- A finger presses this button on the front of a breaker to work a small switch that tests the earth leakage trip.
- Heights are from the circuit board's top face, sideways sizes from the switch's centre (mm).
- Switch: top at 5.0, travel 0.25, force 1.6 N.
- Front panel: inner face at 10.9, outer face at 12.4, opening 12.5 × 9.9.
- Board: 1.6 thick, with two 2.2 holes 6 either side of the switch, along the panel opening's short side. The floor below is at −5.6.
- Return: two springs round those holes, 3.0 outside, 2.4 inside, 7.5 long when free, 0.7 N/mm.
- It must not touch the switch at rest, nor fall out of the panel.
- Indoors, near mains parts; 50,000 a year.

One moulding has to be button, guide and spring seat. Flame-retardant polycarbonate suits a visible part close to mains circuits.

A 14.5 × 16 mm flange, 1.5 mm thick, is larger than the opening and holds the button behind the panel. A 12 × 9.4 mm collar fills the opening with 0.25 mm of play a side, and a smaller cap stands on it for the finger.

Below, a 3 mm blade ends 0.5 mm above the switch. Full travel is therefore 0.75 mm.

Two 1.8 mm pegs run through the board's holes and keep the button square. They also centre the springs, which push on the blade. At rest the springs are 5.5 mm long and give 2.8 N together; pressed, about 3.9 N. With the switch the finger needs about 5.5 N. The pegs end 2 mm below the board and stay clear of the floor when pressed.

CAD program (CadQuery, mm):

```python
"""Test button.

It is drawn with z = 0 at the flange's underside, 9.4 above the board's top face, and z toward the finger.
DECK, FACE, STRIP_Z, BOARD_Z, BOARD_TOP and TEST_FOOT are heights in the breaker, where the board's top face is at 65.6.
"""

import cadquery as cq

SIDES = (-1, 1)
DRAFT = 0.55
WALL = 2.5
DECK = 75
FACE = 79
STRIP_Z = 78
CONTROL_Y = 54.8
TEST_X, TEST_COLLAR, TEST_CAP = 0, (12, 9.4), (9, 6)
TEST_GAP = 0.5
SWITCH_H = 5
PEG_D = 1.8
TEST_PEGS = [(TEST_X, CONTROL_Y + s * 6) for s in SIDES]
BOARD_Z, BOARD_T = 64, 1.6
BOARD_TOP = BOARD_Z + BOARD_T
TEST_FOOT = BOARD_TOP + SWITCH_H + TEST_GAP


def tile(w, h, r):
    return cq.Sketch().rect(w, h).vertices().fillet(r)


def drafted(sketch, z0, z1):
    """Extrudes a sketch from z0 to z1, narrowing by the mould's draft."""
    root = cq.Plane((0, 0, z0), (1, 0, 0), (0, 0, z1 - z0))
    return cq.Workplane(root).placeSketch(sketch).extrude(abs(z1 - z0), taper=DRAFT)


(w, h), flange = TEST_COLLAR, FACE - WALL - DECK
pegs = cq.Sketch().push([(0, y - CONTROL_Y) for _, y in TEST_PEGS]).circle(PEG_D / 2)

button = (
    drafted(tile(w + 2.5, 16, 1), 0, flange)
    .union(drafted(tile(w, h, 1.2), flange, STRIP_Z - DECK + 0.2))
    .union(drafted(tile(*TEST_CAP, 1.2), flange, FACE - DECK + 0.8))
    .faces(">Z")
    .edges()
    .fillet(0.5)
    .cut(drafted(tile(7, 4.4, 1), 0, 2))
    # A blade works the switch; its two pegs carry the springs and run in the board
    .union(drafted(cq.Sketch().rect(3.2, 5), 2, 0))
    .union(drafted(cq.Sketch().rect(3, 15), 0, TEST_FOOT - DECK))
    .union(drafted(pegs, TEST_FOOT - DECK, BOARD_Z - 2 - DECK))
)

result = button
```
